- Turns a quarter turn inside an outside door knob and pushes a lock slide toward the door.
- Datum: knob axis and door face, + outward.
- Runs in a sleeve of 20 mm bore.
- Slide: an upright strip 5 mm wide and 2.5 mm thick across the bore, widened to a 14 mm disc round the axis. Outer face at 10.5 mm when unlocked; it must rest at 8.3 mm or lower when locked, and stay there by itself.
- A spring presses the slide outward with 3.3 N unlocked, rising 1.05 N per mm.
- A flat bar, 4.5 x 1.5 mm, turns the cam and passes through it on the axis. Its head, 7 mm wide, lies between the cam's floor and the shield.
- Key plug: its lug is the part of a 12.6 mm circle more than 3.8 mm above the axis. Its end is at 28.1 mm, with a shield at 30.9 mm. The cam must be free to turn its 90 degrees while the lug stands upright, and from there a quarter turn of the key must drive it to the other seat.
- Turning torque below 0.15 N m.
- 200,000 a year.

Ramps, ribs and a slot on one small body suit a zinc die casting drawn along its axis. It is a cup, 19.6 mm across at the floor, with draft outside and inside and walls of about 2 mm.

The rim carries two crossed pairs of seats. The deep pair, 3.1 mm, lets the slide sit at 10.5 mm. A quarter turn lifts it over the crest at 7.4 mm into a 0.6 mm detent, where it rests at 8.0 mm and holds itself.

The ramps rise at 33 degrees. At the crest the spring gives 6.6 N, so the torque is 6.6 x 8.8 mm x tan(33 + 10 degrees of friction) = 0.054 N m.

The floor is 3 mm thick and has a 4.7 x 1.7 mm slot for the bar. Two ribs at right angles stand on it, 3.7 mm from the axis, and leave the cam its free 90 degrees while the plug's lug stands upright. At either end of that turn one rib lies 0.1 mm from the lug, so the key drives the cam back from there.

The part in FreeCAD (millimetres):

```python
"""Lock cam."""

import FreeCAD as App
import Part
from FreeCAD import Vector
from math import radians, tan

PLATE_T = 1.5
CORNER = 0.8
BLEND = 0.4
PLAY = 0.1
BORE_R = 10
BAR_W = 4.5
SLIDE_T = 2.5
SLIDE_W = 5
SLIDE_Z = 8
CAM_LIFT, CAM_RAMP, DETENT, CAM_Z, CAM_FLOOR, CAST_WALL, RIB_X = 3.1, 33, 0.6, 28, 3, 2, (-7.8, -1.5)  # lock cam
PLUG_REAR = 32
LUG_Y = 3.8
SHIELD_T = 1
FLANGE_R = BORE_R - 2 * PLAY
SHIELD_Z = PLUG_REAR - PLAY - SHIELD_T

crest = SLIDE_Z + SLIDE_T - CAM_LIFT
ceiling = CAM_Z - CAM_FLOOR

# a drafted cup, open downwards
part = Part.makeCone(
    FLANGE_R - (CAM_Z - crest) * tan(radians(0.7)), FLANGE_R, CAM_Z - crest, Vector(0, 0, crest)
)
cavity = Part.makeCone(
    FLANGE_R - CAST_WALL,
    FLANGE_R - CAST_WALL - (ceiling - crest) * tan(radians(1.3)),
    ceiling - crest,
    Vector(0, 0, crest),
)
cavity = cavity.makeFillet(CORNER, [e for e in cavity.Edges if e.BoundBox.ZMin > ceiling - PLAY])
part = part.cut(cavity)

# the plug's lug has a quarter turn between two ribs
rib_l, rib_t = RIB_X[1] - RIB_X[0], CAST_WALL - PLAY
rib_x, rib_y = sum(RIB_X) / 2, LUG_Y - (CAST_WALL + PLAY) / 2
ribs = []
for x, y, length, width in ((rib_x, rib_y, rib_l, rib_t), (rib_y, rib_x, rib_t, rib_l)):
    rib = Part.makeBox(
        length, width, SHIELD_Z - 2 * PLAY - CAM_Z, Vector(x - length / 2, y - width / 2, CAM_Z)
    )
    ribs.append(rib.makeFillet(BLEND, [e for e in rib.Edges if e.BoundBox.ZLength > BLEND]))
part = part.multiFuse(ribs)

for angle, depth in ((0, CAM_LIFT), (90, DETENT)):  # the slide's seats: unlocked and locked
    floor = SLIDE_W / 2 + 2 * PLAY
    mouth = floor + depth / tan(radians(CAM_RAMP))
    outline = Part.makePolygon([
        Vector(-mouth, -BORE_R, crest),
        Vector(mouth, -BORE_R, crest),
        Vector(floor, -BORE_R, crest + depth),
        Vector(-floor, -BORE_R, crest + depth),
        Vector(-mouth, -BORE_R, crest),
    ])
    seat = Part.Face(outline).extrude(Vector(0, 2 * BORE_R, 0))
    seat.rotate(Vector(0, 0, 0), Vector(0, 0, 1), angle)
    part = part.cut(seat)

slot_l, slot_w = BAR_W + 2 * PLAY, PLATE_T + 2 * PLAY
bar_slot = Part.makeBox(slot_l, slot_w, CAM_Z - crest, Vector(-slot_l / 2, -slot_w / 2, crest))
result = part.cut(bar_slot).removeSplitter()
Part.show(result)
```
